A white armoured cover forms the visible leg of a toy robot and also traps the ball that steers it. From the knee's axis, measuring outward and down: a flat carrier plate faces outward at 0.8 mm, with a 2.4 mm screw hole 30 mm down and a 2.2 mm locating hole 36 mm down. The screw is a 2.2 x 9.5 mm tapping screw. Two upright ribs on the plate, 7.6 mm apart, stand out to 7.5 mm, and whatever holds the ball must fit between them. The 4.4 mm steering ball sits 2.5 mm out and 14 mm down, its neck coming from inboard. A rubber foot, with a 2.0 mm hole facing outward at 46 mm down, must be locked on; its wide sole begins 49.6 mm down. A 12 mm wide hip arm reaches the knee from inboard and must swing freely. Pressing on the head with 50 N puts 17 N upward through the ball joint; a 10 N push inward at the foot puts 38 N outward on the cover. 1,200,000 are made yearly.

The cover is structure as well as looks, so its inside is laid out first. A tube with a 4.6 mm bore surrounds the ball and takes the 17 N. A rib across it stops the ball with 0.1 mm of play and takes the 38 N. A 4.4 mm boss receives the screw from behind, a 2 mm pin sets the position, and a 1.8 mm peg enters the foot's hole, so one screw secures cover, ball and foot.

Outside, the shell is about 57 mm long and 25 mm wide, arched, with 1.7 mm walls. It ends about 0.4 mm above the sole. A 21 mm notch behind the knee clears the hip arm.

White ABS is injection moulded, opening outward. Shield border, groove, chevrons and toe scallops are all shaped for that direction, so the armour look needs no extra piece.

The model, in CadQuery:

```python
"""Leg shell."""

import math
import cadquery as cq

DRAFT = 0.8
RUN = 0.2  # on the diameter of a running fit
PILOT = 1.7
BOSS = 4.6
LEG_CROWN = [(-11, 8.0), (-1, 7.5), (4, 6.8), (9, 4.2), (13.2, -1.5), (15.4, -9.5), (16.2, -18.5), (15.5, -30.5), (13.3, -39.5), (9.5, -48.5), (7.2, -53)]
LEG_SIDE = [(12.2, 10), (12.4, -4), (12.1, -17), (11.1, -30), (9.4, -40), (6.6, -48.5), (5.0, -52)]  # half width at the back
LEG_BACK = [(-5.5, 4.2), (-7.9, 2.4), (-8.6, -0.5), (-4.6, -30), (-2.8, -41.5), (-0.5, -49)]
LEG_CURVE, LEG_DRAFT, LEG_WALL, LEG_EDGE, LEG_END, HOOD = 14.5, 2.5, 1.7, 2.5, -49.3, -1.0
GROOVE_W, GROOVE = -30.2, (1.8, 0.7)
SHIELD = [(6.9, -2.2), (6.2, -16.8), (1.6, -25.2)]
SHIELD_LINE, SHIELD_RISE = 1.9, 0.6
CHEVRONS, CHEVRON = (-39.2, -44.6), (5.0, 4.6, 1.7)  # tips; half width, rise, line
TOE_NOTCH = (2.0, 3.5, 1.8)  # the scallops at the lower corners: where they start across and outward, and their height
CARRIER_T, LEG_SCREW_W, LEG_PEG_W = 1.6, -30.0, -36.0
SOCKET = (2.5, -14.0)
BALL = 4.4
FOOT_KEY, FOOT_KEY_U, FOOT_KEY_W = 2.0, 2.9, -46.0  # the peg of the shell that locks the foot on
Z = cq.Vector(0, 0, 1)


def peg(start, end, d, draft=DRAFT):
    """A round boss or core pin, d across at its start; it narrows toward its end, or widens if the draft is negative."""
    way = cq.Vector(end) - cq.Vector(start)
    end_radius = d / 2 - way.Length * math.tan(math.radians(draft))
    return cq.Workplane(obj=cq.Solid.makeCone(d / 2, end_radius, way.Length, cq.Vector(start), way))


def oblong(u0, u1, v0, v1):
    return [(u0, v0), (u1, v0), (u1, v1), (u0, v1)]


def both_sides(half):
    return [*half, *[(-u, v) for u, v in reversed(half)]]


def outline(points, inset=0.0, radius=0.0):
    """A polygon, moved in by inset, with round corners."""
    corners = [cq.Vector(*p) for p in points]
    hand = math.copysign(1, sum(a.cross(b).z for a, b in zip(corners, corners[1:] + corners[:1])))
    moved = []
    for a, b, c in zip(corners[-1:] + corners, corners, corners[1:] + corners[:1]):
        first, second = Z.cross(b - a).normalized() * hand, Z.cross(c - b).normalized() * hand
        moved.append(b + (first + second) * (inset / (1 + first.dot(second))))
    wire = cq.Wire.makePolygon(moved, close=True)
    return wire.fillet2D(radius, wire.Vertices()) if radius else wire


def prism(points, start, end, draft=DRAFT, inset=0.0, radius=0.0):
    """The polygon drawn along the normal of XZ; it narrows from start to end, or widens if the draft is negative."""
    shrink = abs(end - start) * math.tan(math.radians(draft))
    first = outline(points, inset, radius).moved(cq.Location(cq.Plane.XZ((0, -start, 0))))
    last = outline(points, inset + shrink, radius).moved(cq.Location(cq.Plane.XZ((0, -end, 0))))
    return cq.Workplane(obj=cq.Solid.makeLoft([first, last], True))


def offset_points(points, inset):
    """The points of an open curve, moved to its right."""
    path = [cq.Vector(*p) for p in points]
    ways = [((b - a).normalized() + (c - b).normalized()).normalized() for a, b, c in zip([path[0] * 2 - path[1], *path], path, [*path[1:], path[-1] * 2 - path[-2]])]
    return [(p + way.cross(Z) * inset).toTuple()[:2] for p, way in zip(path, ways)]


RADIAL = cq.Plane((0, 0, 0), xDir=(0, -1, 0), normal=(-1, 0, 0))  # u outward, w up


def leg_crown(inset):
    """The arched front of the leg shell, and all behind it."""
    sections = []
    for t in (-13.5, 0, 13.5):
        points = [RADIAL.toWorldCoords((u, w, t)) for u, w in offset_points(LEG_CROWN, inset * math.hypot(1, t / LEG_CURVE) + t * t / (2 * LEG_CURVE))]
        corner = RADIAL.toWorldCoords((-14, -56, t))
        sections.append(cq.Wire.assembleEdges([
            cq.Edge.makeSpline(points, parameters=CROWN_STEPS),
            cq.Edge.makeLine(points[-1], corner),
            cq.Edge.makeLine(corner, points[0]),
        ]))
    return cq.Workplane(obj=cq.Solid.makeLoft(sections))


CROWN_STEPS = [sum(math.dist(a, b) for a, b in zip(LEG_CROWN[:k], LEG_CROWN[1:])) for k in range(len(LEG_CROWN))]


def leg_sides(inset):
    """The flanks, which close in toward the front."""
    sections = []
    steps = [-w for _, w in LEG_SIDE]
    for u in (-12, 20):
        left = [cq.Vector(t - inset - (u + 6) * math.tan(math.radians(LEG_DRAFT)), -u, w) for t, w in LEG_SIDE]
        right = [cq.Vector(-p.x, p.y, p.z) for p in left]
        sections.append(cq.Wire.assembleEdges([
            cq.Edge.makeSpline(left, parameters=steps),
            cq.Edge.makeLine(left[-1], right[-1]),
            cq.Edge.makeSpline(right, parameters=steps),
            cq.Edge.makeLine(right[0], left[0]),
        ]))
    return cq.Workplane(obj=cq.Solid.makeLoft(sections, True))


def leg_body(inset):
    body = leg_crown(inset).intersect(leg_sides(inset))
    if inset < LEG_WALL:
        front = body.faces().filter(lambda f: abs(f.Center().x) < 1 and f.geomType() != "PLANE").sort(lambda f: f.Area())[-1]
        body = front.edges().sort(lambda e: e.Length())[-2:].fillet(LEG_EDGE - inset)
    return body


def behind_leg():
    """All behind the shell's back edge and below its end."""
    points = [(-20, 12), (LEG_BACK[0][0] + 1.5, 12), *LEG_BACK, (20, LEG_END - 0.3), (20, -60), (-20, -60)]
    return cq.Workplane(RADIAL).polyline(points).close().extrude(20, both=True)


def hood_notch():
    return prism(oblong(-10.5, 10.5, -2, 12), HOOD, -14, -LEG_DRAFT)


def toe_notches():
    across, outward, rise = TOE_NOTCH
    low, top = LEG_END - 1, LEG_END + rise
    side = [(outward - 1, low), (22, low), (22, top + 0.4), (outward + 3.6, top), (outward + 1.6, LEG_END + 0.5)]
    from_side = cq.Workplane(RADIAL).polyline(side).close().extrude(12, both=True)
    front = [(across - 1, low - 1), (11, low - 1), (11, top + 1), (across + 3, top), (across + 1.4, LEG_END + 0.3)]
    return [from_side.intersect(prism([(s * x, w) for x, w in front], 0, 21, -DRAFT)) for s in (1, -1)]


def at(u, w):
    return (0, -u, w)


half, rise, line = CHEVRON
width, depth = GROOVE
socket_u, socket_w = SOCKET
back = CARRIER_T / 2

posts = (
    peg(at(socket_u - 0.9, socket_w), at(18, socket_w), BALL + 2.4, -0.6)
    .union(peg(at(back, LEG_SCREW_W), at(18, LEG_SCREW_W), BOSS - 0.2, -0.6))
    .union(peg(at(back, LEG_PEG_W), at(18, LEG_PEG_W), 3.2, -0.6))
    .union(peg(at(FOOT_KEY_U, FOOT_KEY_W), at(18, FOOT_KEY_W), FOOT_KEY - RUN, -0.6))
    .cut(peg(at(socket_u - 1, socket_w), at(14.2, socket_w), BALL + RUN + 0.03, 0.55))
    .union(prism(oblong(-0.45, 0.45, socket_w - 2.6, socket_w + 2.6), socket_u + BALL / 2 + 0.1, 15, -0.6))
    .cut(peg(at(0, LEG_SCREW_W), at(13, LEG_SCREW_W), PILOT + 0.05, 0.5))
)

groove = prism(oblong(-15, 15, GROOVE_W - width / 2, GROOVE_W + width / 2), -8, 20, -DRAFT, inset=0.2).cut(leg_body(depth))
shell = leg_body(0).cut(groove)

border = prism(both_sides(SHIELD), 9, 19, 2, inset=-0.2, radius=1.8).cut(
    prism(both_sides(SHIELD), 8, 20, -2, inset=SHIELD_LINE + 0.2, radius=0.5)
)
shell = shell.union(border.intersect(leg_crown(-SHIELD_RISE)).cut(leg_crown(0.3)))

for tip in CHEVRONS:
    vee = [(0, tip), (half, tip + rise), (half, tip + rise + line), (0, tip + line), (-half, tip + rise + line), (-half, tip + rise)]
    shell = shell.cut(prism(vee, 7, 18, -2, inset=0.15).cut(leg_crown(0.4)))

shell = shell.cut(leg_body(LEG_WALL).cut(posts)).cut(behind_leg()).cut(hood_notch())
for notch in toe_notches():
    shell = shell.cut(notch)

pin = cq.Workplane("XZ", origin=at(back, LEG_PEG_W)).circle(1).extrude(-(2 * back + 0.4))
result = shell.union(pin)
```
